One side of a toy robot's body closes the coin box, carries the arm shaft and hinges the head; 20,000 a year, built indoors with a screwdriver. Places are given as (distance behind the middle, height above the lower edge), in mm. The front panel has 9 × 3 tabs at (-33.5, 8) and (-33.5, 38) and takes a 2.3 screw at (-33.5, 23); the back panel has them at (33.5, 9) and (33.5, 36), with its screw at (33.5, 20); the floor below sends up a 10 mm long screw at -12 through its 3 mm sheet, and has a 4 mm screw head standing 1.5 high at 4, its edge in line with the wall's inner face. A 2 mm shaft turns at (-9, 34) with a design load of 130 N, the head's 3 mm square peg turns at (33.5, 55), and the shut head rests on the wall at height 52.

A hinge, a bearing and three panel joints all lie in one flat piece, so 3 mm laser-cut plywood carries them without added bearings. Motion is slow and indoors, and plain holes are enough.

The shaft turns in a 2.3 mm hole closed all round: 130 N on 2 × 3 mm is 22 MPa. Above it, 5.8 mm of whole wood separates the hole from a slot to the top edge and a short slit beside it.

The square peg is 4.24 mm across its corners and turns in a 4.6 mm hole. A round ear of 5 mm radius carries this hole above the top edge and leaves 2.7 mm of wood round it.

Upright slots of 9.2 × 3.2 mm take the panels' tabs, and 2.4 mm holes their screws. The floor's screw bites in a slit 1.7 mm wide and 7.5 mm deep. A notch 3 × 2 mm gives the screw head beside it room. There is also a small window, 8 × 3.5 mm, and a bevel at the upper front corner.

CAD program (OpenSCAD, mm):

```openscad
// Right wall.

$fn = 96;

PLY = 3;
SLOT_PLAY = 0.2;                // of a tab in its slot; the corner screws hold the panels
TAB = 9;
CLEAR = 2.4;
PILOT = 1.7;
SLIT_DEPTH = 7.5;               // a corner screw bites into a slit in the next panel's edge
RUN = 2.3;                      // hole in which a rod turns
NICK = 0.6;                     // the mark on an edge where a bridge held the piece in the kit's panel
BODY_H = 52;
PANEL_Y = 33.5;                 // middle of the front and back panels
BACK_Y = PANEL_Y + PLY / 2;
EDGE_Y = 38;
CHEEK_CUT = 7;                  // height of the bevels on the walls' front edges
CHEEK_NICK = 14;                // and of the nicks from the seam
DECK_R = 1;
FLOOR_SCREW_Y = -12;
BELLY_TABS = [8, 38];
BELLY_SCREW = 23;
BACK_TABS = [9, 36];
BACK_SCREW = 20;
HINGE_UP = 3;
EAR_R = 5;
EAR_HOLE = 4.6;
HINGE = [PANEL_Y, BODY_H + HINGE_UP];
WINDOW = [8, 3.5];              // in the right wall; nothing passes through it
WINDOW_AT = [21, 7];
HIP_SCREW_Y = 4;
HIP_NOTCH = [3, 2];             // in each wall's lower edge, for the head of a leg's screw
PIVOT = [-9, 34];
SEAT_WEB = 7;                   // from the shaft's middle up to the lower ends of the two slots above it
TONGUE = 5;
TONGUE_SLIT = [2.2, 7];
eps = 0.01;

module screw_slits(places) {
    for (p = places)
        translate([p[0], p[1]])
            rotate(p[2])
                square([PILOT, 2 * SLIT_DEPTH], center = true);
}

module slots(places, angle = 0, length = TAB) {
    for (p = places)
        translate(p)
            rotate(angle)
                square([length + SLOT_PLAY, PLY + SLOT_PLAY], center = true);
}

module holes(places, d) {
    for (p = places)
        translate(p)
            circle(d = d);
}

module nicks(places) {
    holes(places, NICK);
}

// A rectangle that stands on the origin, centred in x
module upright(size) {
    translate([-size[0] / 2, 0])
        square(size);
}

module rounded_rectangle(size, r) {
    offset(r = r)
        square([size[0] - 2 * r, size[1] - 2 * r], center = true);
}

// What both side walls have: the ear of the head's hinge, the corner joints and the arm shaft's seat.
module body_wall() {
    difference() {
        union() {
            polygon([
                [-EDGE_Y, 0], [EDGE_Y, 0], [EDGE_Y, HINGE[1]],
                [PANEL_Y - EAR_R, HINGE[1]], [PANEL_Y - EAR_R, BODY_H],
                [-BACK_Y, BODY_H], [-EDGE_Y, BODY_H - CHEEK_CUT]
            ]);
            translate(HINGE)
                circle(EAR_R);
        }
        holes([HINGE], EAR_HOLE);
        slots([for (v = BELLY_TABS) [-PANEL_Y, v]], 90);
        slots([for (v = BACK_TABS) [PANEL_Y, v]], 90);
        holes([[-PANEL_Y, BELLY_SCREW], [PANEL_Y, BACK_SCREW]], CLEAR);
        screw_slits([[FLOOR_SCREW_Y, 0, 180]]);
        translate([HIP_SCREW_Y, -eps])
            upright([HIP_NOTCH[0], HIP_NOTCH[1] + eps]);
        nicks([[-EDGE_Y, BODY_H - CHEEK_NICK]]);
        holes([PIVOT], RUN);    // closed all round: a hand that forces the head against the stop bears on it with 22 MPa
        translate([PIVOT[0], PIVOT[1] + SEAT_WEB]) {
            upright([RUN, BODY_H]);
            translate([TONGUE, 0])
                upright(TONGUE_SLIT);
        }
    }
}

linear_extrude(height = PLY)
    difference() {
        body_wall();
        translate(WINDOW_AT)
            rounded_rectangle(WINDOW, DECK_R);
    }
```
